The housing joins a rover's leg to its wheel: it holds the gear motor and carries the axle's bearings. Stations run outboard along the wheel's axis from the leg's inner face.

- Foot plates at 0 and 30, with M4 clearance holes on a 99 mm circle, one on the leg's line. The outer plate has an 87.4 mm opening. The leg ends 55 mm from the axis.
- Motor: 80 mm across, front face at 52, pilot 50 × 2, six M4 threads on a 70 mm circle, one on the leg's line. Its 7 mm lead leaves at station 9, 28° anticlockwise from the leg as seen from the wheel, in a grommet for a 14 × 16 notch, with the plug already on.
- Two bearings 20 × 42 × 12, from 69 to 81 and 91 to 103. The axle's flange, 44 mm across, turns inboard of them, from 55.5 to 63.5.
- A seal cap, 60 mm across, at 105: three M4 on a 51 mm circle.
- The turning rim is 96.6 mm inside, from 45 outward.
- Side load: 160 N at the tyre's 125 mm radius.
- Wet and dusty; four a year.

Everything but the lead is round and on one axis, so I turn the housing from a 6061 billet. The side load tips the axle with 20 N m, or 910 N on each bearing at 22 mm between centres. Both therefore sit in one 42 mm bore, cut in a single chucking, against a shoulder at station 66 to 69.

A 108 mm disc, 30 mm deep, fills the gap between the foot plates and has M4 threads in both faces. Next comes an 87 mm cylinder, which leaves 4.8 mm to the rim and a 3 mm wall round the motor. The motor is bolted against an 8 mm web, with its screws put in from the wheel's side.

The mill cuts four curved pockets between the foot screws. A waist of 50 mm on the nose also saves weight and still leaves 4 mm round the bore. The lead's notch is open toward the inner plate, so lead, plug and grommet slide in together.

The model, in build123d:

```python
"""Drive housing. z is the station, and y points up the leg; angles are counted from x, so the leg is at 90 degrees."""

from build123d import *

BEAM = 30
FOOT_R = 55
FOOT_PCD, FOOT_SCREWS = 99, 4
MOTOR_D, MOTOR_PILOT, MOTOR_FACE, MOTOR_PCD, MOTOR_SCREWS, MOTOR_TURN = 80, 50, 52, 70, 6, 30
CAN_D, CAN_END, NOSE_D = 87, 60, 60
WHEEL_BEARING = (20, 42, 12)  # 6004-2RS
WHEEL_SPACER = 10
BEARING_AT = 69
BEARING_END = BEARING_AT + 2 * WHEEL_BEARING[2] + WHEEL_SPACER
NOSE_END = BEARING_END + 2
CAP_PCD = 51
CAP_SCREWS = 3
LEAD_ANGLE = 118
NOTCH_W = 14
NOTCH_H = 16
PITCH = {3: 0.5, 4: 0.7, 5: 0.8, 6: 1, 8: 1.25, 12: 1.5, 16: 1.5}
TAP_DRILL = {3: 2.5, 4: 3.3, 5: 4.2, 6: 5, 8: 6.8, 12: 10.5}
CLEAR = {3: 3.4, 4: 4.5, 5: 5.5, 6: 6.6, 8: 9}
UP = (Align.CENTER, Align.CENTER, Align.MIN)


def half_section(*corners):
    """Half the section of a round piece on XZ. A corner is (r, z), or (r, z, chamfer)."""
    with BuildSketch() as sketch:
        Polygon(*[c[:2] for c in corners], align=None)
        for r, z, size in (c for c in corners if len(c) == 3):
            chamfer(sketch.vertices().sort_by_distance((r, z))[0], size)
    return Plane.XZ * sketch.sketch


def drill_depth(size, depth):
    """How deep the tap drill's full diameter goes under a blind thread."""
    return depth + 3 * PITCH[size]


def tapped(size, depth):
    """The room of a blind tapped hole, from z = 0 downward."""
    r, bottom = TAP_DRILL[size] / 2, drill_depth(size, depth)
    with BuildPart() as hole:
        revolve(half_section((0, 0), (0, -bottom - 0.6 * r), (r, -bottom), (r, -depth), (size / 2, -depth), (size / 2, 0)), Axis.Z)
    return hole.part


def circle_of(diameter, count, start=0, z=0):
    """Places on a bolt circle."""
    return [Rot(0, 0, start + 360 * k / count) * Pos(diameter / 2, 0, z) for k in range(count)]


FOOT_THREAD = 9.5
CAP_THREAD = 10
HOUSING_D = 2 * FOOT_R - 2
HOUSING_BORE, POCKET_R, POCKET_W, POCKET_DEPTH, POCKET_LUG = 88, 45.5, 10, 24, 12  # the pockets' round ends are centred so many degrees from each foot screw
WAIST_D = 50
WAIST = (72, 89)


def housing_pockets():
    with BuildSketch() as sketch:
        with BuildLine(mode=Mode.PRIVATE):
            arc = CenterArc((0, 0), POCKET_R, POCKET_LUG, 360 / FOOT_SCREWS - 2 * POCKET_LUG)
        with PolarLocations(0, FOOT_SCREWS):
            SlotArc(arc, POCKET_W)
    return sketch.sketch


LEAD_TURN = Rot(0, 0, LEAD_ANGLE)

seat, room, bore, nose = WHEEL_BEARING[1] / 2, MOTOR_D / 2 + 0.5, HOUSING_BORE / 2, NOSE_D / 2
with BuildPart() as part:
    revolve(half_section((bore, 0, 0.5), (HOUSING_D / 2, 0, 0.5), (HOUSING_D / 2, BEAM, 0.5), (CAN_D / 2, BEAM), (CAN_D / 2, CAN_END, 1), (nose, CAN_END),
                         (nose, WAIST[0]), (WAIST_D / 2, WAIST[0]), (WAIST_D / 2, WAIST[1]), (nose, WAIST[1]),
                         (nose, NOSE_END, 0.5), (seat, NOSE_END, 0.5), (seat, BEARING_AT), (18.5, BEARING_AT), (18.5, BEARING_AT - 3),
                         (MOTOR_PILOT / 2, BEARING_AT - 3), (MOTOR_PILOT / 2, MOTOR_FACE, 0.5), (room, MOTOR_FACE), (room, POCKET_DEPTH + 3), (bore, POCKET_DEPTH)), Axis.Z)
    extrude(housing_pockets(), POCKET_DEPTH, dir=(0, 0, 1), mode=Mode.SUBTRACT)
    with Locations(*circle_of(FOOT_PCD, FOOT_SCREWS, z=BEAM), *[p * Rot(180, 0, 0) for p in circle_of(FOOT_PCD, FOOT_SCREWS)]):
        add(tapped(4, FOOT_THREAD), mode=Mode.SUBTRACT)
    with Locations(*circle_of(CAP_PCD, CAP_SCREWS, z=NOSE_END)):
        add(tapped(4, CAP_THREAD), mode=Mode.SUBTRACT)
    with Locations(*circle_of(MOTOR_PCD, MOTOR_SCREWS, MOTOR_TURN, MOTOR_FACE)):
        Cylinder(CLEAR[4] / 2, CAN_END - MOTOR_FACE, align=UP, mode=Mode.SUBTRACT)
    with Locations(LEAD_TURN):  # open toward the foot plate, so that the lead goes in with its plug and grommet on
        Box(HOUSING_D, NOTCH_W, NOTCH_H, align=(Align.MIN, Align.CENTER, Align.MIN), mode=Mode.SUBTRACT)

result = part.part
```
